- This ring fills the gap between a main bearing's inner ring and the rim of a plate. Its thickness sets the preload of a robot joint's bearing pair.
- Datum: the bearing's back face, measured toward the rim.
- Bearing: bore 130, back face flat up to about 141 mm diameter.
- Plate: a seat of 130.02 mm passes through the ring. The rim starts nominally 1.5 mm from the datum and is 140 mm across. The corner between seat and rim has a 1 mm radius.
- The gap is gauged on each unit and varies by about ±0.15 mm. The ring should exceed it by 0.04 mm, within 0.01.
- Load: 7,840 N thrust and 1,735 N m tilt at most; no sliding.
- One per joint, 10,000 joints a year.

Every joint needs its own thickness, so the ring comes in 31 grades from 1.39 to 1.69 mm, 0.01 apart, with 1.54 as the nominal. That is the nominal gap plus the 0.04 mm of preload. A set centred on the gap itself, 1.50 mm, would stop 0.04 mm short: the widest gap, 1.65 mm, needs a ring of 1.69, and one of 1.65 would leave that joint without preload. The ring is turned and parted from tube, then both faces are ground to the grade.

The bore is 130.2 mm, 0.18 over the seat, and the outside is 139 mm, just inside the rim. A 1.2 mm chamfer at one end of the bore clears the plate's corner radius. Without it the ring would ride on the radius and the preload would be false. The chamfered side must face the rim.

The chamfered face still has 1,365 mm². If all the tilt and thrust passed here, the worst spot would see (4 × 1,735 / 0.135 + 7,840) N over that area, or 43 MPa. Plain C45 needs no hardening for this.

CAD program (CadQuery, mm):

```python
"""Preload spacer."""

import cadquery as cq

MAIN_BORE = 130
SPACER_D, SPACER_T, SPACER_PLAY = 139, 1.54, 0.2  # the middle one of the grades from 1.39 to 1.69
SPACER_CHAMFER = 1.2  # clears the root of the plate's rim in every grade

spacer = (
    cq.Workplane("XY")
    .circle(SPACER_D / 2)
    .circle((MAIN_BORE + SPACER_PLAY) / 2)
    .extrude(SPACER_T)
    .faces(">Z")
    .edges(cq.selectors.RadiusNthSelector(0))
    .chamfer(SPACER_CHAMFER)
)

result = spacer
```
